This piece carries a rotor at the end of a drone's folding arm. Take its inner end as zero, and x outward.

- Inner end: pushes over a 32.2 mm spigot, 47 mm long, against a shoulder. A 3 mm pin at x = 25, level and to one side, sets its angle.
- Outer end: stands in a 35 mm split clamp from x = 416 to 454, where it meets a wall. The tip of an M3 key screw enters at x = 433, in line with the pin.
- A locking sleeve with a 35.6 mm bore must slide along the outside.
- Two 4.6 mm leads and one of 2.6 mm run inside, with some slack.

The rotor lifts 220 N at x = 510. Rain and mud. 100 a year.

Clamp, sleeve and spigot leave a ring between 32.2 and 35 mm, so the choice is material and wall. Drawn 7075 tube of 34.925 x 1.2 mm fits all three, with 0.15 mm round the spigot for epoxy.

The worst free section is where the tube leaves the spigot. There 220 N x 463 mm = 102 N·m, and a section modulus of 1,036 mm³ gives 98 MPa, about a fifth of what 7075 holds. The tube's own bend lifts the motor about 6 mm. Carbon would be lighter, but it costs more.

The length is 454 mm, from shoulder to wall. Two 3.1 mm holes, at 25 and 433 mm, pass one wall only. They lie on the tube's side, where lift hardly stresses it. Both are drilled in one jig, because their alignment decides whether the motor stands upright. Sawing, drilling and anodising finish it.

The part in CadQuery (millimetres):

```python
"""Long arm tube. It stands along z, which is the brief's x, with its inner end at z = 0; both holes open toward +x, the tube's side.

SHOULDER_X and TUBE_PIN_X are measured from the face that the arm folds out from, 100 mm inward of the tube; MOUNT_X, CLAMP_SCREW_X and KEY_SCREW_X from the motor's axis.
"""

import cadquery as cq

MOTOR_CIRCLE_R = 900
SIDE_ROOT_R, SLANT_ROOT_R = 290, 330  # outer faces of the arm roots
ARM_TUBE_D, ARM_TUBE_WALL = 34.925, 1.2
SHOULDER_X = 100
TUBE_PIN, TUBE_PIN_X = (3, 4), 125  # diameter and length of the pin that sets the tube's angle on the spigot, and its place
MOUNT_X = (-56, 22)
CLAMP_SCREW_X = (-86, -68)
KEY_SCREW_X = sum(CLAMP_SCREW_X) / 2


def root_radius(arm):
    return SLANT_ROOT_R if arm % 3 else SIDE_ROOT_R


def arm_tube_length(arm):
    return MOTOR_CIRCLE_R + MOUNT_X[0] - root_radius(arm) - SHOULDER_X


def arm_tube_holes(arm):
    """Two holes in line, as (height, diameter): they stand the motor's axis square to the hinge pin."""
    return (TUBE_PIN_X - SHOULDER_X, TUBE_PIN[0] + 0.1), (arm_tube_length(arm) + KEY_SCREW_X - MOUNT_X[0], 3.1)


arm = 0

tube = (
    cq.Workplane("XY")
    .circle(ARM_TUBE_D / 2)
    .circle(ARM_TUBE_D / 2 - ARM_TUBE_WALL)
    .extrude(arm_tube_length(arm))
)
for z, d in arm_tube_holes(arm):
    tube = tube.cut(cq.Workplane("YZ", origin=(0, 0, z)).circle(d / 2).extrude(ARM_TUBE_D))

result = tube
```
